This part forms the floor and back of a rain-proof electronics box on a wire-crawling robot (60 a year) and carries 5 kg of units on 45° slopes. In mm from the underside's middle (x along, y rearward), M4 screws pass the floor to end walls (±274; 0,±90), ribs (±40; 100), spacers (252; −35,95), battery (−157±85; −38±55), computer (186±45; −50±45), driver (170; 30,80), radio (−100±22; 70) and chopper (−198±22; 62); M5 screws reach the ribs (±40; −100,70), a plate below is held by M4 (108; −100,70), and a cable needs 25 mm (30; −15). The back, at y = 119, meets end walls (±274; z 35,100), an M5 bracket (±40; 24,56), the lid (0,±209; 122) and sockets M20 (±240; 98), M16 (±190; 26 and ±250; 48) and M12 (−22; 90); the lid's front is screwed at x ±209, z 12, and all stays within 560 × 240 × 135.

With this many holes and only 60 a year, laser cutting suits best: every hole comes from one flat blank. I use 1.5 mm 5052, which bends at an inner radius of 1.5 mm without cracking, and powder coat it. The coat insulates, though, and the box is bonded to the wire through the earth cores that arrive at its two M20 sockets. So before coating, a circle of 30 mm round each of these two holes is masked on the inside, and the socket's nut seats on bare metal. The nut is 27.7 mm over its corners, which leaves 1.1 mm all round for a mask that is stuck on by hand. The model has no coat, so the order names both circles.

Floor, back and a 20 mm front lip are one sheet, so no seam runs along the two long lower edges, where water collects. The back rises to 132 mm and carries the seven sockets. The front stays low, so with the lid off the units are reached from the front and from above. The lip stiffens the floor's free edge and gives the lid its front screws.

Most screws only pass through and find their thread in the neighbour. Where the sheet itself must hold a thread, for the lid and the plate below, 1.5 mm is just two turns of M4, so those seven holes are cut at 5.4 mm for clinch nuts. The cut edges of the outline are rounded to 0.4 mm by brush.

CAD program (OpenSCAD, mm):

```openscad
// Box tray.

$fn = 96;
eps = 0.01;

function pair(half) = [-half, half];
function grid(first, second) = [for (u = first, v = second) [u, v]];

BOX_AT = [0, -155, 149];  // middle of the box's underside
CAMERA_AT = [30, -170, 38];  // where pan and tilt axes cross
EDGE_ROUND = 0.4;  // brushed onto the cut edges of pieces that are too long for the tumbler
CLEAR_M4 = 4.5;
CLEAR_M5 = 5.5;
CLINCH_M4 = 5.4;  // hole
PLUG_THREAD = 12;  // M12 x 1 connectors, IEC 61076-2
// thread in the wall; sold as connector sizes M12, M17 and M23
SIGNAL_PLUG = PLUG_THREAD;
MOTOR_PLUG = 16;
FEED_PLUG = 20;
PLUG_PLAY = 0.2;
BRACKET_BOX_SCREW_Z = [24, 56];
BOX_HALF = 279;
BOX_DEEP = 119;
BOX_HIGH = 135;
SHEET = 1.5;
TRAY_LIP = 20;
FRONT_SCREWS = grid(pair(209), [12]);
REAR_SCREWS = grid([-209, 0, 209], [122]);
WALL_FLOOR_SCREW_Y = [-90, 0, 90];
WALL_REAR_SCREW_Z = [35, 100];
WALL_SCREW_X = 274;
RIB_X = pair(40);
RIB_FLOOR_SCREW_Y = 100;
KEEL_SCREW_Y = [-100, 70];
KEEL_NUT_X = 108;
CAMERA_HOLE = [CAMERA_AT.x, CAMERA_AT.y - BOX_AT.y];
CAMERA_HOLE_D = 25;
DECK_SPACERS = grid([252], [-35, 95]);
ARM_PLUGS = grid(pair(240), [98]);
SLIDE_PLUGS = grid(pair(190), [26]);
SWIVEL_PLUGS = grid(pair(250), [48]);
RESISTOR_PLUG = [-22, 90];
REAR_HOLES = [
    [FEED_PLUG + PLUG_PLAY, ARM_PLUGS],
    [MOTOR_PLUG + PLUG_PLAY, concat(SLIDE_PLUGS, SWIVEL_PLUGS)],
    [SIGNAL_PLUG + PLUG_PLAY, [RESISTOR_PLUG]],
];
// middle of each unit, and its screws from there
FLOOR_UNITS = [
    [[-157, -38], grid(pair(85), pair(55))],  // Battery
    [[186, -50], grid(pair(45), pair(45))],  // Computer
    [[155, 55], grid([15], pair(25))],  // Rail driver
    [[-100, 70], grid(pair(22), [0])],  // Radio
    [[-198, 62], grid(pair(22), [0])],  // Brake chopper
];

BRACKET_BOX_SCREWS = grid(RIB_X, BRACKET_BOX_SCREW_Z);
FRONT = SHEET - BOX_DEEP;
INSIDE_REAR = BOX_DEEP - SHEET;
INSIDE_TOP = BOX_HIGH - 2 * SHEET;
BEND = 2 * SHEET;  // outer radius
WALL_FLOOR_SCREWS = grid(pair(WALL_SCREW_X), WALL_FLOOR_SCREW_Y);
WALL_REAR_SCREWS = grid(pair(WALL_SCREW_X), WALL_REAR_SCREW_Z);
KEEL_SCREWS = grid(RIB_X, KEEL_SCREW_Y);
KEEL_NUTS = grid([KEEL_NUT_X], KEEL_SCREW_Y);
RIB_FLOOR_SCREWS = grid(RIB_X, [RIB_FLOOR_SCREW_Y]);
UNIT_SCREWS = [for (unit = FLOOR_UNITS, p = unit[1]) unit[0] + p];

module rounded(size) {
    offset(r = EDGE_ROUND) offset(delta = -EDGE_ROUND) square(size);
}

// Section across the whole width of the sheet
module sheet_section() {
    translate([-BOX_HALF, 0]) rounded([2 * BOX_HALF, SHEET]);
}

// Flat wall from the bend up to its free edge, which is rounded on both skins
module upright(y, top) {
    translate([0, y, 0])
        intersection() {
            translate([0, 0, BEND - eps])
                linear_extrude(top - BEND + 2 * eps) sheet_section();
            rotate([90, 0, 90])
                linear_extrude(2 * BOX_HALF + 2, center = true)
                    rounded([SHEET, top]);
        }
}

// Quarter bend round an axis along x, from an angle that counts from +y to +z
module bend(y, from) {
    translate([0, y, BEND])
        rotate([90, 0, 90])
            rotate([0, 0, from])
                rotate_extrude(angle = 90)
                    translate([BEND - SHEET, -BOX_HALF])
                        rounded([SHEET, 2 * BOX_HALF]);
}

module bent_sheet() {
    upright(FRONT, TRAY_LIP);
    bend(FRONT + BEND, 180);
    translate([0, BOX_DEEP - BEND + eps, 0])
        rotate([90, 0, 0])
            linear_extrude(BOX_DEEP - FRONT - 2 * BEND + 2 * eps) sheet_section();
    bend(BOX_DEEP - BEND, 270);
    upright(INSIDE_REAR, INSIDE_TOP);
}

module drill_floor(points, d) {
    for (p = points)
        translate([p.x, p.y, -eps]) cylinder(d = d, h = SHEET + 2 * eps);
}

// Holes at (x, z) through the wall whose low side is at y
module drill_wall(y, points, d) {
    for (p = points)
        translate([p.x, y + SHEET + eps, p.y])
            rotate([90, 0, 0]) cylinder(d = d, h = SHEET + 2 * eps);
}

difference() {
    bent_sheet();

    drill_floor(concat(WALL_FLOOR_SCREWS, RIB_FLOOR_SCREWS, DECK_SPACERS, UNIT_SCREWS), CLEAR_M4);
    drill_wall(INSIDE_REAR, WALL_REAR_SCREWS, CLEAR_M4);
    drill_floor(KEEL_SCREWS, CLEAR_M5);
    drill_wall(INSIDE_REAR, BRACKET_BOX_SCREWS, CLEAR_M5);
    drill_floor(KEEL_NUTS, CLINCH_M4);
    drill_wall(INSIDE_REAR, REAR_SCREWS, CLINCH_M4);
    drill_wall(FRONT, FRONT_SCREWS, CLINCH_M4);
    drill_floor([CAMERA_HOLE], CAMERA_HOLE_D);
    // The powder coat is masked on the inside, 30 across, round each of ARM_PLUGS: their nuts bond the box to earth
    for (hole = REAR_HOLES)
        drill_wall(INSIDE_REAR, hole[1], hole[0]);
}
```
